A brushcutter head throws out swinging blades that cut dense grass, weeds and soft brambles. Design the blade: 12,000 a year, plus spares. Sizes are from the pivot's centre.

- It turns on a fixed 10.9 mm steel pin, which narrows over the lowest 0.5 mm of a slot 4.5 mm high.
- It circles at 10,000 rpm, its pivot 41.5 mm from the spindle axis, and must hold twice its own pull.
- The tip must lie 80 to 115 mm out.
- Behind the pivot, the slot's floor is a shallow vee. Its halves would meet 14.3 mm from the pivot, lean 2.5° outward and run 42 mm to each side. A dip, 15 mm from the pivot at its deepest, replaces the vee's middle for 10.7 mm each way.
- The blade must fold to 89° either way and stop flat on that floor.
- It works wet and gritty, unoiled, and must not spark.

Steel would spark, so the blade is moulded in unfilled polyamide 6, which bends and wears on stones. It is 4 mm thick, leaving 0.5 mm of play in the slot for scatter and swelling. The 11.3 mm eye runs 0.4 mm loose on the pin.

At about 9.7 g the blade pulls 0.82 kN. Twice that puts up to 1,640 / (10.9 × 3.5) = 43 MPa on the eye. Soaked polyamide 6 yields at about 35 MPa, so at twice the pull the eye would draw oval, though not at the pull itself, which puts 21 MPa on it. The walls beside the eye, on average 8.3 mm wide, then carry 1,640 / (2 × 8.3 × 4) = 25 MPa, which should keep the blade on its pin, but with little to spare. Before release, soaked blades must prove it on a guarded rig at 14,150 rpm, which doubles the pull.

The root is a 14.3 mm radius that runs into straight flanks. These taper 1.5° a side, which makes them parallel to the floor at 89°. The scallops start about 31 mm out, so the stop bears on plain flank.

Rounded teeth 19 mm apart separate the scallops, whose bevels thin to a 0.8 mm land that the mould can fill. The tip is about 95 mm out.

Both faces and both edges match. The blade parts in its middle plane, and a user can turn it over when one edge is worn.

The part in FreeCAD (millimetres):

```python
"""Blade."""

import math

import FreeCAD as App
import Part
from FreeCAD import Vector

SLOT_H = 4.5
BLADE_T = SLOT_H - 0.5  # the play outlasts moulding scatter and swelling in the wet
EDGE_LAND = 0.8
EYE_D = 11.3
ROOT_R, ROOT_L, ROOT_BEVEL = 14.3, 30.5, 1
ROOT_TAPER = 1.5  # degrees a side
TOOTH_X, TOOTH_PITCH = 50, 19
TOOTH_Y = (13, 12.2, 11.4)  # half widths over the teeth, before they are rounded
TOOTH_ROUND = 3.5
SCALLOP_R = 13.5
BEVEL_W, BEVEL_RUN_OUT = 6, 4  # the cutting bevel's width, and how far it runs out into the root
BEVEL_CROWN = (0.4, 1.4)  # share of the bevel's width, and its height there
LOBE, LOBE_ON_FACE, LOBE_ROUND = (96, 7.5), (93.5, 4), 1.5  # a corner of the tip, at the edge and on the face
NOTCH_X, NOTCH_DRAFT = 93.5, 0.5  # the hollow between the two lobes


def short_arc(centre, start, end):
    """Three points on the shorter arc about centre from start to end."""
    middle = (start + end) * 0.5 - centre
    middle.normalize()
    return start, centre + middle * (start - centre).Length, end


def towards(start, target, distance):
    """The point at a distance from start on the way to target."""
    direction = target - start
    direction.normalize()
    return start + direction * distance


def flip(point):
    """The point's twin on the other side of the blade."""
    return Vector(point.x, -point.y, point.z)


def blade_outline(share, z):
    """The blade's outline at height z, a share of the way up its bevel: 0 at the edge, 1 on the face."""
    root_r = ROOT_R - share * ROOT_BEVEL
    teeth = [Vector(TOOTH_X + k * TOOTH_PITCH, y - share * BEVEL_W, z) for k, y in enumerate(TOOTH_Y)]
    lobe = Vector(*(a * (1 - share) + b * share for a, b in zip(LOBE, LOBE_ON_FACE)), z)
    taper = math.radians(ROOT_TAPER)
    along = Vector(math.cos(taper), -math.sin(taper), 0)
    inward = Vector(-math.sin(taper), -math.cos(taper), 0)
    heel = Vector(0, 0, z) - inward * root_r
    heel.x = root_r * math.sin(taper)
    flank_l = ROOT_L - share * BEVEL_RUN_OUT
    flank_end = heel + along * flank_l
    peaks = [flank_end, *teeth, lobe]
    scallop_r = SCALLOP_R + share * BEVEL_W

    # centres and radii of the scallops, then of the notch
    hollows = []
    for a, b in zip(peaks, peaks[1:]):
        chord = b - a
        rise = math.sqrt(scallop_r**2 - (chord.Length / 2) ** 2)
        outward = Vector(-chord.y, chord.x, 0)
        outward.normalize()
        hollows.append(((a + b) * 0.5 + outward * rise, scallop_r))
    notch = Vector(NOTCH_X - share * NOTCH_DRAFT, 0, z)
    depth = lobe.x - notch.x
    notch_r = (depth**2 + lobe.y**2) / (2 * depth)
    hollows.append((notch + Vector(notch_r, 0, 0), notch_r))

    # the flank, rounded into the first scallop
    to_scallop = hollows[0][0] - heel
    reach = math.sqrt((scallop_r + TOOTH_ROUND) ** 2 - (TOOTH_ROUND - to_scallop.dot(inward)) ** 2)
    start = heel + along * (to_scallop.dot(along) - reach)
    centre = start + inward * TOOTH_ROUND
    end = towards(centre, hollows[0][0], TOOTH_ROUND)
    side = [(heel, start), short_arc(centre, start, end)]

    # the teeth and the lobe, each rounded between two hollows
    rounds = [TOOTH_ROUND] * len(teeth) + [LOBE_ROUND]
    for (c1, r1), (c2, r2), r in zip(hollows, hollows[1:], rounds):
        span = c2 - c1
        length = span.Length
        span.normalize()
        x = ((r1 + r) ** 2 - (r2 + r) ** 2 + length**2) / (2 * length)
        y = math.sqrt((r1 + r) ** 2 - x**2)
        centre = c1 + span * x + Vector(span.y, -span.x, 0) * y
        start = towards(centre, c1, r)
        side.append(short_arc(c1, end, start))
        end = towards(centre, c2, r)
        side.append(short_arc(centre, start, end))

    other_side = [[flip(p) for p in reversed(points)] for points in reversed(side)]
    outline = [
        (flip(heel), Vector(-root_r, 0, z), heel),
        *side,
        (end, notch, flip(end)),
        *other_side,
    ]
    return Part.Wire([Part.makeLine(*p) if len(p) == 2 else Part.Arc(*p).toShape() for p in outline])


sections = [blade_outline(0, EDGE_LAND / 2), blade_outline(*BEVEL_CROWN), blade_outline(1, BLADE_T / 2)]
bevel = Part.makeLoft(sections, True, False, False, 8)
land = Part.Face(sections[0]).extrude(Vector(0, 0, -EDGE_LAND))
eye = Part.makeCylinder(EYE_D / 2, 2 * BLADE_T, Vector(0, 0, -BLADE_T))

underside = bevel.mirror(Vector(0, 0, 0), Vector(0, 0, 1))
result = land.fuse(bevel).fuse(underside).cut(eye)  # the underside is like the top, so that a blade can be turned over
Part.show(result)
```
